- Removable back of a laboratory cabinet. It covers mains wiring and pumps, and carries two fans and the mains inlet.
- x from the cabinet's middle, z from the floor.
- It lies on two flanges, x 370 to 400 on each side, with M4 threads at x ±385, z 150, 595 and 1,040. The space is 800 wide, from z 110 to the worktop's skirt at z 1,078.
- Two 120 mm fans inside blow outward, centred on x ±200, z 1,000, with M4 threads on a 105 mm square. Fresh air must enter low down.
- C14 inlet at x 0, z 900: body 27.1 wide and 47.1 high, M3 screws at x ±20.
- An M4 earth screw goes in from inside at x 70, z 900.
- Fingers must not get in. Wiped with ethanol.
- 200 a year.

Six screws onto flat flanges hold this panel, so it can stay a flat sheet. I cut it by laser from 1.52 mm DC01 and powder coat it. At 792 x 966 it has 4 mm to spare at each side and 1 mm at top and bottom, so it comes off without catching the worktop's skirt.

Air passes through four groups of nine slots, two over the fans and two at z 220. Each slot is 90 x 6 mm, too narrow for a finger, with 5 mm of steel between neighbours. A group opens 9 x 532 = 4,790 mm², and the intakes match the outlets.

The inlet's opening is 27.5 x 47.5, which leaves 0.2 mm round its body. Its two screws and the earth screw get holes for pressed-in nuts, 4.2 and 5.4 mm, because 1.52 mm of sheet is too thin for a good thread. The fans have threads of their own, so 4.5 mm clearance holes do there.

Powder insulates, and a coat all over would leave the earth wire's terminal lying on paint, with no sure earth for a panel that carries the mains inlet. So before coating I mask a circle of 12 mm round the earth hole on the inside, and the terminal, 8 mm across, lies on bare steel. Once the earth screw is tight, a dab of varnish keeps rust off the rim left bare.

The model, in CadQuery:

```python
"""Rear panel."""

import cadquery as cq

T_SKIN = 1.52
WIDTH, REAR, Z_BASE, Z_TOP, TOP_H = 800, 677, 110, 1120, 42
REAR_FLANGE = 30
FAN_HOLES = 105
INLET = (27.5, 47.5)
SIDES = (-1, 1)


def row(pitch, count):
    return [(k - (count - 1) / 2) * pitch for k in range(count)]


# places on the panel, as (x, z)
FANS, MAINS = [(s * 200, 1000) for s in SIDES], (0, 900)
FAN_SCREWS = [(x + i * FAN_HOLES / 2, z + j * FAN_HOLES / 2) for x, z in FANS for i in SIDES for j in SIDES]
INLET_SCREWS = [(MAINS[0] + s * 20, MAINS[1]) for s in SIDES]
PANEL_SCREWS = [(s * (WIDTH - REAR_FLANGE) / 2, z) for s in SIDES for z in (150, 595, 1040)]
EARTH = (70, 900)  # mask a 12 mm circle round it on the inside before powder coating

CLINCH = {3: (4.2, 6.3, 1.5), 4: (5.4, 7.9, 2)}  # hole, body, height
DEPTH = 2 * T_SKIN

panel = (
    cq.Workplane("XZ", origin=(0, REAR, 0))
    .moveTo(0, (Z_BASE + Z_TOP - TOP_H) / 2)
    .rect(WIDTH - 8, Z_TOP - TOP_H - Z_BASE - 2)
    .extrude(T_SKIN)
    .edges("|Y")
    .fillet(2)
)
panel = panel.pushPoints(PANEL_SCREWS + FAN_SCREWS).circle(4.5 / 2).cutBlind(DEPTH)
panel = panel.pushPoints(INLET_SCREWS).circle(CLINCH[3][0] / 2).cutBlind(DEPTH)
panel = panel.pushPoints([EARTH]).circle(CLINCH[4][0] / 2).cutBlind(DEPTH)
panel = panel.pushPoints([MAINS]).rect(*INLET).cutBlind(DEPTH)
panel = (
    panel.pushPoints([(x, z + dz) for x, z_fan in FANS for z in (z_fan, 220) for dz in row(11, 9)])
    .slot2D(90, 6)
    .cutBlind(DEPTH)
)

result = panel
```
